Beside each sprung drive wheel of a serving robot, something must tie the steel floor plate to the upper plate, so that the floor plate doesn't twist when the wheel hits a bump. The plates' facing surfaces are 160 mm apart, each plate is 2.5 mm thick, and each has a 6.6 mm hole on the same upright axis. The part takes 350 N in pull or push, the tyre's tread comes within 15 mm of that axis, and 6,000 parts are needed a year for dry indoor use.

This is a plain strut, so its length and its end threads matter most. I turn it from 16 mm bar of 6061-T6, faced to 160 mm, with an M6 thread in each end.

The 8 mm radius leaves 7 mm to the tyre at its closest. After a 0.5 mm chamfer, each end still bears on the plate with a ring 4.2 mm wide round the 6.6 mm hole. Around the thread the section is about 173 mm², so 350 N gives only 2 MPa.

The threads are 14 mm deep in holes drilled to 18 mm, which gives the tap room to run out. An M6 × 12 screw through the plate engages 9.5 mm, about one and a half diameters, which suits aluminium. Both ends are alike, so it can't be fitted the wrong way round.

The part in CadQuery (millimetres):

```python
"""Stay."""

import cadquery as cq

FLOOR_Z = 33
UPPER_Z = 193
POST_D = 16
STAY_L = UPPER_Z - FLOOR_Z

POST_THREAD, POST_DRILLED = 14, 18
length = STAY_L

post = (
    cq.Workplane("XY")
    .circle(POST_D / 2)
    .extrude(length)
    .edges("%CIRCLE")
    .chamfer(0.5)
)
for end in ("<Z", ">Z"):
    post = post.faces(end).workplane().hole(6, POST_THREAD)  # M6
    post = post.faces(end).workplane().hole(5, POST_DRILLED)

result = post
```
